- Terminal on top of a transformer's low-voltage bushing. It joins the round stem to a flat flexible link and carries 909 A.
- Datum: the stem's axis, and the top of the nut beneath.
- The stem has an M30 x 2 thread and stands 40 above the nut. Where its thread starts is left to chance.
- The link is 80 wide and 8 thick. It lies upright, with its face 8 from the stem's axis and square to the bushing row. Four 13.5 mm holes, 40 x 40 apart, are centred 110 up. M12 x 30 bolts come from the link's side and are tightened with one spanner.
- The next terminals stand 190 away on either side. 10 mm of air must remain.
- The joint must not loosen as it warms and cools.
- Dry, dusty indoor air. 800 a year.

The flat face has to point the right way wherever the thread happens to start. So the terminal is screwed on until it lines up, which costs at most one 2 mm turn of height, and is then clamped. That calls for jaws, a thread and a flat in one solid conductor: ETP copper, milled from both sides.

- **Foot, 44 mm thick:** it leaves 7 mm of copper beside the M30 thread.
- **Slit, 6 mm, and cross notch, 12 mm:** they free two jaws from the palm above. An M10 bolt, 28 mm from the axis, draws them onto the stem. This takes up the thread's play and keeps the contact tight.
- **Neck beside the notch:** about 660 mm² remain, so 909 / 660 = 1.4 A/mm².
- **Palm, 80 wide and 16 thick:** it is as wide as the link, and its face lies 8 mm from the axis. Its four holes are tapped M12, so that no nut has to be held behind, and 16 mm gives the bolts more than their diameter of thread.
- **Height:** 150 mm.

The part in CadQuery (millimetres):

```python
"""LV flag. Screwed on until its palm lines up, then clamped."""

import cadquery as cq

CLEAR = {4: 4.5, 4.8: 5.5, 5: 5.5, 6: 6.6, 8: 9, 10: 11, 12: 13.5, 16: 17.5, 20: 20.5}
BAR_W = 80
FLAG_H = 150
FLAG_T = 16
LV_STEM_D = 30
FLAG_BODY = (44, 50, 65)
FLAG_SLIT, FLAG_NOTCH, FLAG_BOLT = 6, (44, 56), (28, 22)  # the jaws that a bolt draws onto the stem


def holes(d, depth, spots, both=False):
    """Cutters along X from the middle plane, at (y, z) spots."""
    return cq.Workplane("YZ").pushPoints(spots).circle(d / 2).extrude(depth, both=both)


def bar_end(u=0, v=0):
    """Bar end 80: four holes about a middle that lies 40 from the end."""
    return [(u + du, v + dv) for du in (-20, 20) for dv in (-20, 20)]


def flag_outline():
    _, wide, high = FLAG_BODY
    near, far = -BAR_W / 2, BAR_W / 2
    return [(far, 0), (far, FLAG_H), (near, FLAG_H), (near, high + 5), (-wide / 2, high - 15), (-wide / 2, 0)]


def flag_blank():  # tapped for a bar end 80
    thick, wide, high = FLAG_BODY
    body = (
        cq.Workplane("YZ")
        .polyline(flag_outline())
        .close()
        .extrude(thick / 2, both=True)
        .edges("|X and >Z")
        .fillet(5)
        .edges(cq.selectors.NearestToPointSelector((0, -BAR_W / 2, high + 5)))
        .fillet(5)
        .edges(cq.selectors.NearestToPointSelector((0, -wide / 2, high - 15)))
        .fillet(12)
    )
    sides = (
        cq.Workplane("XY", origin=(0, 0, high))
        .rarray(FLAG_T + thick, 1, 2, 1)
        .rect(thick, BAR_W)
        .extrude(FLAG_H - high)
    )
    return (
        body.cut(sides)
        .cut(cq.Workplane("XY").circle(LV_STEM_D / 2).extrude(50))
        .cut(holes(12, FLAG_T / 2, bar_end(0, FLAG_H - BAR_W / 2), both=True))
        .cut(holes(10, thick / 2, [FLAG_BOLT], both=True))
    )


blank, thick, (low, high) = flag_blank(), FLAG_BODY[0], FLAG_NOTCH
notch = (
    cq.Workplane("YZ")
    .center(BAR_W / 2, (low + high) / 2)
    .slot2D(BAR_W + high - low, high - low)
    .extrude(thick / 2, both=True)
)
slit = cq.Workplane("XY").box(FLAG_SLIT, BAR_W, low, centered=(True, False, False))

result = blank.cut(notch).cut(slit).cut(holes(CLEAR[10], thick, [FLAG_BOLT]))
```
